A camera gimbal's arm stands on this disc, which also covers the yaw motor and carries its travel stop. Measure from the motor's mounting face: a 35.55 mm rim with a flat 16.95 mm from the axis and four M2.5 threads on a 19 mm circle, turned 45° to the flat. The motor's magnet ring, 33.4 mm across, stands still while the disc turns round it, and reaches up to 5.2 mm below that face.

The fixed housing, 38 mm across, has its rim at 7.3 mm below. In it runs a track 2.6 mm wide and 1.2 mm deep at 16.7 mm radius, 190° long between its end centres. Yaw must stop just past ±90°. Opposite the flat, the arm's foot has two M2 threads 5.4 mm apart, 12.1 mm from the axis, and a tenon 3.55 mm wide and 0.6 mm high round them. Landings pull each thread with 286 N. A three-wire lead and seven 0.8 mm wires come down behind the foot, 15.8 mm out, and the seven go on to the motor's 5 mm shaft bore. They run in a channel in the motor's face, 6 mm wide and 2.2 mm deep, then over the end of the shaft, which is 7 mm across and level with that face. Sealant lines the hole where all ten pass the disc. Make 1,200 a year.

I mill the disc as a shallow cup from a 6061-T6 block. The top is 2.5 mm thick and the skirt is 38 mm across, ending 0.3 mm above the fixed rim.

The recess is 35.6 mm with a flat at 17 mm, so the disc goes onto the motor in one position only. The flat also thickens the skirt there from 1.2 to 2 mm, and that is where the stop lug stands. The lug dips 0.9 mm into the track and meets its ends less than 1° beyond 90°.

A shallow slot takes the arm's tenon and sets the arm square. It is 0.7 mm deep, because at 0.6 mm, just the tenon's height, a tenon slightly too high would lift the foot off the disc. That still leaves 0.66 mm of metal above the countersinks. The two M2 holes are countersunk from below, so the motor's face can close against the disc. The leads pass a 6 x 2.8 mm slot. On the underside a 1.7 mm deep way ends in an 8 mm dimple, which gives the seven wires room to bend into the shaft. That leaves 0.8 mm of metal above them.

The part in FreeCAD (millimetres):

```python
"""Yaw disc. z = 0 is the top face."""

import math
import FreeCAD as App
import Part
from FreeCAD import Vector

EDGE = 0.3  # edge breaks and lead-ins
CLEAR = {1.6: 1.8, 2: 2.2, 2.5: 2.7, 3: 3.2}
SINK = 2.24  # ISO 10642 head, in thread diameters
MOTOR_SCREW = 2.5
SMALL_SCREW = 2
BALL_GAP = 9
FLANGE_T = 1.5
PLATE_T = 2
DAMPER_HEIGHT = 2 * (FLANGE_T + PLATE_T) + BALL_GAP
SPRUNG_TOP = DAMPER_HEIGHT - FLANGE_T
DRUM_D = 38
DISC_BOTTOM = 14.8
DISC_TOP = 24.3
DISC_T = 2.5
DISC_BORE = 35.6
DISC_FLAT, DISC_FLAT_BLEND = 17, 3.3  # a flat down the whole skirt clocks the disc on the motor's base
STOP_W, STOP_DEPTH, STOP_PLAY, LUG_ARC = 2.6, 1.2, 0.2, 10  # the yaw stop: a lug under the disc, in a track in the fixed housing's rim
DISC_SCREW_R = 9.5
LEAD_SLOT, LEAD_SLOT_Y, LEAD_SLOT_R = (6, 2.8), -15.8, 1.25  # through the disc, at the arm's foot
DISC_WAY_W, DISC_WAY_END, DISC_WAY_DEPTH, DIMPLE_D = 4.8, -7, 1.7, 8  # the seven wires' way under the disc, to the shaft's bore
YAW_RING_D = 33.4
FOOT_SCREW_X = 2.7
FOOT_SCREW_Y = -12.1
TENON_W, TENON_SLOT_DEPTH = 3.6, 0.7  # the slot for the foot's tenon sets the arm square on the disc; 0.1 deeper than the tenon is high, so the foot stands on its sole


def face(*curves):
    """The flat face inside a closed chain of curves."""
    return Part.Face(Part.Wire([c.toShape() for c in curves]))


def slot(a, b, width):
    """A round-ended slot, with a and b as the centres of its ends."""
    along = (b - a).normalize() * (width / 2)
    side = Vector(-along.y, along.x, 0)
    return face(
        Part.LineSegment(a + side, b + side),
        Part.Arc(b + side, b + along, b - side),
        Part.LineSegment(b - side, a - side),
        Part.Arc(a - side, a - along, a + side),
    )


def stop_arc(arc, width):
    """Along the track in the fixed housing's rim, and evenly about +y."""
    half = math.radians(arc / 2)
    out = Vector(math.sin(half), math.cos(half), 0)
    tip = out * (YAW_RING_D / 2) + Vector(math.cos(half), -math.sin(half), 0) * (width / 2)
    r_in, r_out = (YAW_RING_D - width) / 2, (YAW_RING_D + width) / 2
    right_in, right_out = out * r_in, out * r_out
    left_in, left_out = Vector(-right_in.x, right_in.y, 0), Vector(-right_out.x, right_out.y, 0)
    return face(
        Part.Arc(left_out, Vector(0, r_out, 0), right_out),
        Part.Arc(right_out, tip, right_in),
        Part.Arc(right_in, Vector(0, r_in, 0), left_in),
        Part.Arc(left_in, Vector(-tip.x, tip.y, 0), left_out),
    )


DISC_H = DISC_TOP - DISC_BOTTOM
LUG_H = DISC_BOTTOM - SPRUNG_TOP + STOP_DEPTH - EDGE
FOOT_SCREWS = [(-FOOT_SCREW_X, FOOT_SCREW_Y), (FOOT_SCREW_X, FOOT_SCREW_Y)]


def disc_hollow():
    r = DISC_BORE / 2
    blend_r = r - DISC_FLAT_BLEND  # from the axis to the blends' centres
    y = DISC_FLAT - DISC_FLAT_BLEND
    x = math.sqrt(blend_r**2 - y**2)
    middle = math.radians(90) + math.atan2(y, x)
    mid_x = x + DISC_FLAT_BLEND * math.cos(middle / 2)
    mid_y = y + DISC_FLAT_BLEND * math.sin(middle / 2)
    end_x, end_y = x * r / blend_r, y * r / blend_r
    return face(
        Part.LineSegment(Vector(-x, DISC_FLAT, 0), Vector(x, DISC_FLAT, 0)),
        Part.Arc(Vector(x, DISC_FLAT, 0), Vector(mid_x, mid_y, 0), Vector(end_x, end_y, 0)),
        Part.Arc(Vector(end_x, end_y, 0), Vector(0, -r, 0), Vector(-end_x, end_y, 0)),
        Part.Arc(Vector(-end_x, end_y, 0), Vector(-mid_x, mid_y, 0), Vector(-x, DISC_FLAT, 0)),
    )


def stop_lug():
    """It stands on the skirt, behind the flat."""
    lug = stop_arc(LUG_ARC, STOP_W - 2 * STOP_PLAY).extrude(Vector(0, 0, -LUG_H))
    return lug.common(Part.makeBox(DRUM_D, DRUM_D, LUG_H, Vector(-DRUM_D / 2, DISC_FLAT, -LUG_H)))


def disc_way():
    way = slot(Vector(0, 0, 0), Vector(0, DISC_WAY_END, 0), DISC_WAY_W).extrude(Vector(0, 0, DISC_WAY_DEPTH))
    return way.fuse(Part.makeCylinder(DIMPLE_D / 2, DISC_WAY_DEPTH))


def lead_slot():
    length, width = LEAD_SLOT
    box = Part.makeBox(length, width, DISC_T, Vector(-length / 2, LEAD_SLOT_Y - width / 2, -DISC_T))
    return box.makeFillet(LEAD_SLOT_R, [e for e in box.Edges if e.BoundBox.ZLength > DISC_T / 2])


def foot_tenon():
    a, b = [Vector(x, y, 0) for x, y in FOOT_SCREWS]
    return slot(a, b, TENON_W).extrude(Vector(0, 0, -TENON_SLOT_DEPTH))


roof, edge = Vector(0, 0, -DISC_T), Vector(0, 0, -DISC_H)

disc = Part.makeCylinder(DRUM_D / 2, DISC_H, edge)
disc = disc.makeChamfer(EDGE, [e for e in disc.Edges if isinstance(e.Curve, Part.Circle)])
disc = disc.cut(disc_hollow().translated(roof).extrude(Vector(0, 0, -DISC_H)))
disc = disc.fuse(stop_lug().translated(edge)).removeSplitter()
disc = disc.cut(disc_way().translated(roof))
disc = disc.cut(lead_slot())
disc = disc.cut(foot_tenon())

for angle in (45, 135, 225, 315):
    a = math.radians(angle)
    place = Vector(DISC_SCREW_R * math.cos(a), DISC_SCREW_R * math.sin(a), -DISC_T)
    disc = disc.cut(Part.makeCylinder(CLEAR[MOTOR_SCREW] / 2, DISC_T, place))

hole_r, head_r = CLEAR[SMALL_SCREW] / 2, SINK * SMALL_SCREW / 2
for x, y in FOOT_SCREWS:
    place = Vector(x, y, -DISC_T)
    disc = disc.cut(Part.makeCylinder(hole_r, DISC_T, place))
    disc = disc.cut(Part.makeCone(head_r, hole_r, head_r - hole_r, place))

result = disc.removeSplitter()
Part.show(result)
```
